A spring-driven camshaft must not swing back after its closing stroke, and this hub is the inner race of the one-way clutch that holds it. It sits on a hexagon of 50 mm across flats, between the cam's rear face, taken as 0, and a roller bearing's inner ring at 27 mm, which is 62.8 mm outside. The bought sprag cage runs between races of 72.22 and 88.88 mm, is 21 mm wide and starts at 5.8 mm; the outer race begins 4 mm from the cam. The clutch holds up to 1.1 kN m, once per closing, for 10,000 closings. Build rate: 300 a year.

Sprags grip by wedging on a small line of contact, so the race has to be hard while the hub stays tough. I turn it from 16MnCr5, broach the hexagon and case-harden it. The 72.22 mm race is then ground on a hexagon mandrel, which makes it true to the seat that drives it.

Across its corners the hexagon is about 58 mm, so 7 mm of wall remains under the race.

Toward the cam a collar 82.9 mm across and 5.6 mm wide keeps the cage in place. It clears the outer race by 3 mm all round. A small undercut beside it lets the grinding wheel run out.

The last millimetre at the other end steps down to 62 mm, so the hub presses only on the bearing's inner ring.

The part in FreeCAD (millimetres):

```python
"""Backstop hub. The sprags' inner race, between the cam and the rear bearing."""

from math import cos, radians, sin

import FreeCAD as App
import Part
from FreeCAD import Vector


def polar(r, angle, z=0):
    return Vector(r * cos(radians(angle)), r * sin(radians(angle)), z)


RUN = 0.06
UNDERCUT = 0.75
HEX_ROOT = 1
COLLAR = 62
BIG_HEX = 50
SPACER_L = 27
SPRAG = (72.22, 88.88, 21)
SPRAG_AT = 5.6


def hex_prism(flats, t):
    """A hexagon along z with a corner on +x and its corners rounded."""
    corners = [polar((flats + RUN) / 2 / cos(radians(30)), k * 60) for k in range(6)]
    prism = Part.Face(Part.makePolygon(corners + corners[:1])).extrude(Vector(0, 0, t))
    upright = [e for e in prism.Edges if e.BoundBox.ZLength > t / 2]
    return prism.makeFillet(HEX_ROOT, upright)


# The hub's half section, before the hexagon is cut. The shoulder gets a round groove for the grinding wheel.
flange_r = (SPRAG[1] - 6) / 2
race_r = SPRAG[0] / 2
collar_r = COLLAR / 2

groove_start = Vector(race_r, 0, SPRAG_AT)
groove_mid = Vector(race_r - UNDERCUT, 0, SPRAG_AT + UNDERCUT)
groove_end = Vector(race_r, 0, SPRAG_AT + 2 * UNDERCUT)

below = Part.makePolygon([
    Vector(0, 0, 0),
    Vector(flange_r, 0, 0),
    Vector(flange_r, 0, SPRAG_AT),
    groove_start,
])
groove = Part.Arc(groove_start, groove_mid, groove_end).toShape()
above = Part.makePolygon([
    groove_end,
    Vector(race_r, 0, SPACER_L - 1),
    Vector(collar_r, 0, SPACER_L - 1),
    Vector(collar_r, 0, SPACER_L),
    Vector(0, 0, SPACER_L),
    Vector(0, 0, 0),
])
section = Part.Face(Part.Wire(below.Edges + [groove] + above.Edges))
shaft = section.revolve(Vector(0, 0, 0), Vector(0, 0, 1), 360)

result = shaft.cut(hex_prism(BIG_HEX, SPACER_L))
Part.show(result)
```
